A drone's camera ball needs a front ring that keeps two sensors in their pockets. Datum: the camera's lens axis on the ball's flat face, seen from the front.

- The face is 42.6 mm across round the lens and 26 mm across round a range finder, whose axis lies 7 mm left and 28 up. Straight tangents join the two circles.
- The camera's flange is 32 mm across and lies flush with the face. Its clear view needs 30 mm.
- The range finder's case is 12 mm across, also flush, and needs an 11 mm view.
- The face has holes for 2.2 mm tapping screws: six on a 37 mm circle round the lens, at 10, 62, 165, 215, 268 and 318° anticlockwise from the right, and three on a 20 mm circle round the range finder, at 20, 125 and 200°.
- It meets spray, salt and sun, and comes off when a sensor is changed.
- 60 a year.

Both sensors lie flush, so a flat plate is enough to hold them. Its openings are 30 and 11 mm, which leaves a rim of 1 mm over the camera's flange and 0.5 mm over the range finder's case, and takes nothing from their view.

The plate follows the face's outline exactly and is 1.4 mm thick. Its front edge is rounded by 0.7 mm, half the thickness, so no sharp corner stands out to chip the paint. The nine screw holes are 2.4 mm; round the lens they leave 2.3 mm of material to the opening and 1.6 mm to the outside.

Laser-cut sheet would do for the outline, but not for the rounded edge. Printed in PA12, the piece costs little beside the ball it belongs to and takes the same paint.

The model, in build123d:

```python
"""Zoom bezel.

Its origin is the middle of the ball: the front looks to -y, z is up, and the lens's axis meets the face at (32, -39, -12).
"""

import math
from build123d import *

FACE_Y, BEZEL_T, LENS_D, TURRET_D, BEZEL_PCD = -39, 1.4, 30, 42.6, 37
RANGER_LOBE_D = 26
ZOOM_PORT = (32, -12)
RANGER_PORT = (25, 16)
DOWN = (Align.CENTER, Align.CENTER, Align.MAX)


def facing(origin, way, x_dir=None):
    """A place whose z points that way."""
    return Location(Plane(origin, x_dir, way) if x_dir else Plane(origin, z_dir=way))


def polar(radius, angle):
    return radius * math.cos(math.radians(angle)), radius * math.sin(math.radians(angle))


def bore(d, depth):
    Cylinder(d / 2, depth, align=DOWN, mode=Mode.SUBTRACT)


FACE = Plane.XZ.offset(-FACE_Y)
ZOOM_SCREWS = [*[(ZOOM_PORT[0] + u, ZOOM_PORT[1] + v) for u, v in (polar(BEZEL_PCD / 2, a) for a in (10, 62, 165, 215, 268, 318))],
               *[(RANGER_PORT[0] + u, RANGER_PORT[1] + v) for u, v in (polar(10, a) for a in (20, 125, 200))]]


def zoom_turret(grow=0):
    """Two circles and their common tangents."""
    big, small, span = TURRET_D / 2 + grow, RANGER_LOBE_D / 2 + grow, math.dist(ZOOM_PORT, RANGER_PORT)
    heading = math.degrees(math.atan2(RANGER_PORT[1] - ZOOM_PORT[1], RANGER_PORT[0] - ZOOM_PORT[0]))
    spread = math.degrees(math.acos((big - small) / span))
    with BuildSketch() as turret:
        with BuildLine():
            low = CenterArc(ZOOM_PORT, big, heading + spread, 360 - 2 * spread)
            high = CenterArc(RANGER_PORT, small, heading - spread, 2 * spread)
            Line(low @ 1, high @ 0)
            Line(high @ 1, low @ 0)
        make_face()
    return FACE * turret.face()


turret = zoom_turret
ports = [(ZOOM_PORT, LENS_D), (RANGER_PORT, 11)]
screws = ZOOM_SCREWS

with BuildPart() as ring:
    extrude(turret(), BEZEL_T, dir=(0, -1, 0))
    fillet(ring.faces().sort_by(Axis.Y)[0].edges(), BEZEL_T / 2)
    for (x, z), d in (*ports, *[(at, 2.4) for at in screws]):
        with Locations(facing((x, FACE_Y, z), (0, 1, 0))):
            bore(d, BEZEL_T)

result = ring.part
```
